A small six-rotor aircraft holds each motor on an arm clamped between two plates. Pilots break these often, so one spare must fit all six positions, left and right. Distances are from the inner clamp screw.

- Clamp: M3 screws at 0 and 30 mm. The plates end at 38 mm.
- Both plates have an 18.5 × 5 mm tie slot centred at 15 mm; ties pass through the whole stack.
- Motor axis at 108 mm, with a 6 mm opening for the shaft end.
- Motor screws: M2 pairs 12 and 14 mm apart, three M2 on a 22 mm circle, and an M3 pair 16 mm apart.
- A speed controller is tied on between plates and motor.
- Thrust is 7 N, with at most 2° of tilt at the motor. A hard landing puts 32 N on the motor axis.
- The arm must not shadow aerials.
- 12,000 a year, cheap to replace.

Tilt sets the thickness. The arm is routed from FR4, which does not conduct and needs no tooling. With a 14 mm shank and 5.5 mm tie slots, 8.5 mm of width carries the load.

At 4 mm thick and 20 GPa, 7 N turns the motor by about 1.7°, including bending between the clamp screws. A 3.2 mm sheet would nearly double that. Strength then follows: in the landing, the first slot sees 32 × 69 / (8.5 × 4² / 6) = 97 MPa, about a quarter of what FR4 bears.

The head widens to 28 mm for the motor patterns. The pairs are turned 37° apart, which leaves at least 1.9 mm between any hole and its neighbour or the 6 mm bore.

The outline and clamp holes are symmetrical about the centre line, so the arm fits either way up and serves both sides. The root is a plain half-circle round the inner screw.

The model, in FreeCAD:

```python
"""Arm."""

import math

import FreeCAD as App
import Part
from FreeCAD import Vector

ARM_T = 4  # thicker than board stock, so this sheet has to be bought to order
M3_HOLE = 3.2
CLAMP_PITCH = 30
MOTOR_AT = 108
ARM_W = 14
ARM_HEAD = [(96.5, ARM_W / 2, 14), (107.5, 13.8, 14), (118, 14.6, 5)]
ROOT_SLOT_AT, ROOT_SLOT = 15, (18.5, 5)
ARM_SLOT_AT, ARM_SLOT_PITCH, ARM_SLOT_COUNT, ARM_SLOT = 44.5, 20, 3, (17, 5.5)
MOTOR_BORE = 6
M2_HOLE = 2.2
MOTOR_PAIRS = [(12, 0, M2_HOLE), (14, 37, M2_HOLE), (16, -37, M3_HOLE)]
MOTOR_TRIPLE_D = 22  # three-screw motor mount, M2


def mirrored(points):
    """The right side's counterparts of points or corners on the left; those on the centre line have none."""
    return [(x, -y, *rest) for x, y, *rest in reversed(points) if y]


def both_sides(points):
    return [*points, *mirrored(points)]


def outline(corners):
    """The edges along a list of rounded corners, from the first corner to the last."""
    points = [Vector(x, y, 0) for x, y, _ in corners]
    edges = []
    start = points[0]
    for i in range(1, len(points) - 1):
        corner, radius = points[i], corners[i][2]
        back = (points[i - 1] - corner).normalize()
        ahead = (points[i + 1] - corner).normalize()
        half = back.getAngle(ahead) / 2
        setback = radius / math.tan(half)
        arc_start = corner + back * setback
        arc_middle = corner + (back + ahead).normalize() * (radius / math.sin(half) - radius)
        arc_end = corner + ahead * setback
        edges.append(Part.LineSegment(start, arc_start).toShape())
        edges.append(Part.Arc(arc_start, arc_middle, arc_end).toShape())
        start = arc_end
    edges.append(Part.LineSegment(start, points[-1]).toShape())
    return edges


def slot(x, length, width):
    """A slot through the arm, centred at x; length is overall."""
    r = width / 2
    s = length / 2 - r
    wire = Part.Wire([
        Part.LineSegment(Vector(x - s, -r, 0), Vector(x + s, -r, 0)).toShape(),
        Part.Arc(Vector(x + s, -r, 0), Vector(x + s + r, 0, 0), Vector(x + s, r, 0)).toShape(),
        Part.LineSegment(Vector(x + s, r, 0), Vector(x - s, r, 0)).toShape(),
        Part.Arc(Vector(x - s, r, 0), Vector(x - s - r, 0, 0), Vector(x - s, -r, 0)).toShape(),
    ])
    return Part.Face(wire).extrude(Vector(0, 0, ARM_T))


def hole(x, y, diameter):
    return Part.makeCylinder(diameter / 2, ARM_T, Vector(x, y, 0))


def motor_holes(circle_d, count, start_angle, diameter):
    """Holes evenly spaced on a circle around the motor's axis."""
    angles = [math.radians(start_angle + k * 360 / count) for k in range(count)]
    return [
        hole(MOTOR_AT + circle_d / 2 * math.cos(a), circle_d / 2 * math.sin(a), diameter)
        for a in angles
    ]


edges = outline(both_sides([(0, ARM_W / 2, 0), *ARM_HEAD]))
# round root
edges.append(Part.Arc(Vector(0, -ARM_W / 2, 0), Vector(-ARM_W / 2, 0, 0), Vector(0, ARM_W / 2, 0)).toShape())
arm = Part.Face(Part.Wire(edges)).extrude(Vector(0, 0, ARM_T))

cuts = [slot(ROOT_SLOT_AT, *ROOT_SLOT)]
cuts += [slot(ARM_SLOT_AT + k * ARM_SLOT_PITCH, *ARM_SLOT) for k in range(ARM_SLOT_COUNT)]
cuts += [hole(0, 0, M3_HOLE), hole(CLAMP_PITCH, 0, M3_HOLE)]
cuts.append(hole(MOTOR_AT, 0, MOTOR_BORE))
for spacing, angle, diameter in MOTOR_PAIRS:
    cuts += motor_holes(spacing, 2, angle, diameter)
cuts += motor_holes(MOTOR_TRIPLE_D, 3, 180, M2_HOLE)

result = arm.cut(cuts)
Part.show(result)
```
